Under a roller table, a pusher runs crosswise on two parallel rails 200 mm apart, and this part carries the rear rail and the pusher's drive. From the table's middle, with heights from the underside of its side flanges: the table sides' outer faces are at y = ±670 mm, with M8 bolts up through the flanges at y = ±648, their nuts on top. The rail is 20 mm wide and runs from y = -558.5 to 473.5, with M5 screws every 60 mm and a screwed stop block, 20 mm long, beyond each end. A gearmotor mount hangs behind this part on two M8 screws at y = 488 and 592, 25 mm down, with a 25 mm shaft passing between them at y = 540. A bridge plate, 8 mm thick and 40 mm high, is welded to the front face at y = -664, centred 25 mm down, and makes one frame of this part and the front rail's bearer. The pusher peaks at 940 N, 116 mm above its belt, which rocks each rail's block with about 55 N m. Twenty are built a year for damp halls.

A rail needs a straight, flat seat, and a welded frame never gives one as it comes. I use S235 square tube, 50 x 50 x 6, sawn to 1340 mm, and mill the seat after the frame is welded.

The seat is 1 mm deep and 21 mm wide for the 20 mm rail. The rail is pushed against one flank, which sets its direction, and the spare millimetre lets it drop in. Milling leaves 5 mm of wall, one full diameter of thread for the M5 rail screws. The stop screws lie beyond the seat and have all 6 mm.

The table bolts pass through the whole tube in 9 mm holes, so they clamp both walls. The two motor screws do the same from front to back. Between them a 28 mm hole lets the 25 mm shaft through with 1.5 mm all round. Zinc plating follows the milling, so the seat is protected too.

The model, in build123d:

```python
"""Rear bearer. The origin is on the tube's axis in the table's middle, 25 mm below the underside of the flanges."""

from collections import namedtuple
from build123d import *

FRONT, REAR, FAR, NEAR, UP, DOWN = (Vector(v) for v in ((1, 0, 0), (-1, 0, 0), (0, 1, 0), (0, -1, 0), (0, 0, 1), (0, 0, -1)))
SIDES = (-1, 1)
Tube = namedtuple("Tube", "w h wall")
CLEAR = {3: 3.4, 4: 4.5, 5: 5.5, 6: 6.6, 8: 9, 10: 11, 12: 13.5, 16: 16.5}
SWITCH_HOLES = (-22, -2)
Gearmotor = namedtuple("Gearmotor", "centres half top width bore hub worm flange neck frame body cowl lid feet screw ratio")
SMALL = Gearmotor(50, 60, 84, 85, 25, 40, 30, 160, 80, 128, 130, 105, (90, 80, 102), (40, 35), 8, 15)  # size 50 worm box, IEC 71 B5 motor
CROSS_TUBE = Tube(50, 50, 6)
SEAT_W, SEAT_DEPTH, SEAT_R = 21, 1, 6  # for a profile rail, milled after welding
GUIDE_W = 20
GUIDE_GRID = 60
BLOCK = (44, 77, 30)
STOP = (30, 20, 20)
TABLE_Y = 670
TABLE_Z = (645, 762)
TABLE_SCREW_Y = 648
PUSH_Y = -310
PUSH_RANGE = (-210, 745)
PUSH_Z = TABLE_Z[0] - CROSS_TUBE.h / 2
PUSH_RAIL_Y = (PUSH_Y + PUSH_RANGE[0] - BLOCK[1] / 2, PUSH_Y + PUSH_RANGE[1] + BLOCK[1] / 2)
PUSH_DRIVE_Y = 540
PUSH_MOUNT = 52
PUSH_MOUNT_SCREWS = (PUSH_DRIVE_Y - PUSH_MOUNT, PUSH_DRIVE_Y + PUSH_MOUNT)
SLED_W = 80
PUSH_FACE_Y = -410
CRATE = (590, 395, 233)
ROW_Y = (PUSH_FACE_Y + CRATE[1] / 2 + 1, 308)
PUSH_SWITCH_Y = (PUSH_Y + PUSH_RANGE[0], round(PUSH_Y + ROW_Y[1] - ROW_Y[0] + SLED_W / 2))  # the pusher's two switches, which sit on the front bearer


def facing(point, way=UP, x=None):
    """A place whose z axis points along way."""
    return Plane(origin=point, x_dir=x, z_dir=way).location


def boss(d, way, length, *points, mode=Mode.ADD):
    with Locations(*[facing(p, way) for p in points]):
        Cylinder(d / 2, length, align=(Align.CENTER, Align.CENTER, Align.MIN), mode=mode)


def drill(d, way, depth, *points):
    boss(d, way, depth, *points, mode=Mode.SUBTRACT)


def across(way, start=0):
    """The sketch plane square to an axis, with z upward in it where it can be."""
    return Plane(origin=way * start, x_dir=FAR if way.X else FRONT, z_dir=NEAR if way.Y else way)


def tube(section, way, start, end):
    """A cold-formed hollow section along an axis."""
    with BuildSketch(across(way, start)) as profile:
        RectangleRounded(section.w, section.h, 2 * section.wall)
        RectangleRounded(section.w - 2 * section.wall, section.h - 2 * section.wall, section.wall, mode=Mode.SUBTRACT)
    extrude(profile.sketch, end - start, dir=way)


def rail_holes(length):
    """The places of a profile rail's holes, from its middle."""
    count = int((length - 20) // GUIDE_GRID) + 1
    return [(k - (count - 1) / 2) * GUIDE_GRID for k in range(count)]


def stop_places(length):
    return [s * (length + STOP[1]) / 2 for s in SIDES]


def rail_seat(length, y, way):
    """Sunk into the face of a cross tube that looks along way. The rail is pushed against its rear flank."""
    with BuildSketch(Plane.XY.offset(way.Z * CROSS_TUBE.h / 2)) as seat:
        with Locations(((SEAT_W - GUIDE_W) / 2, y)):
            RectangleRounded(SEAT_W, length + 2 * SEAT_R, SEAT_R)
    extrude(seat.sketch, SEAT_DEPTH, dir=-way, mode=Mode.SUBTRACT)


PUSH_RAIL_L, PUSH_RAIL_MID = PUSH_RAIL_Y[1] - PUSH_RAIL_Y[0], sum(PUSH_RAIL_Y) / 2
PUSH_SWITCH_Z = PUSH_Z + 12
driven = True

half = CROSS_TUBE.w / 2
with BuildPart() as part:
    tube(CROSS_TUBE, FAR, -TABLE_Y, TABLE_Y)
    rail_seat(PUSH_RAIL_L, PUSH_RAIL_MID, UP)
    drill(CLEAR[8], UP, CROSS_TUBE.h, *[(0, s * TABLE_SCREW_Y, -half) for s in SIDES])
    drill(5, DOWN, CROSS_TUBE.wall, *[(0, PUSH_RAIL_MID + y, half) for y in rail_holes(PUSH_RAIL_L) + stop_places(PUSH_RAIL_L)])
    if driven:
        drill(CLEAR[8], FRONT, CROSS_TUBE.w, *[(-half, y, 0) for y in PUSH_MOUNT_SCREWS])
        drill(SMALL.bore + 3, FRONT, CROSS_TUBE.w, (-half, PUSH_DRIVE_Y, 0))
    else:
        drill(5, REAR, CROSS_TUBE.wall, *[(half, y, PUSH_SWITCH_Z + dz - PUSH_Z) for y in PUSH_SWITCH_Y for dz in SWITCH_HOLES])

result = part.part
```
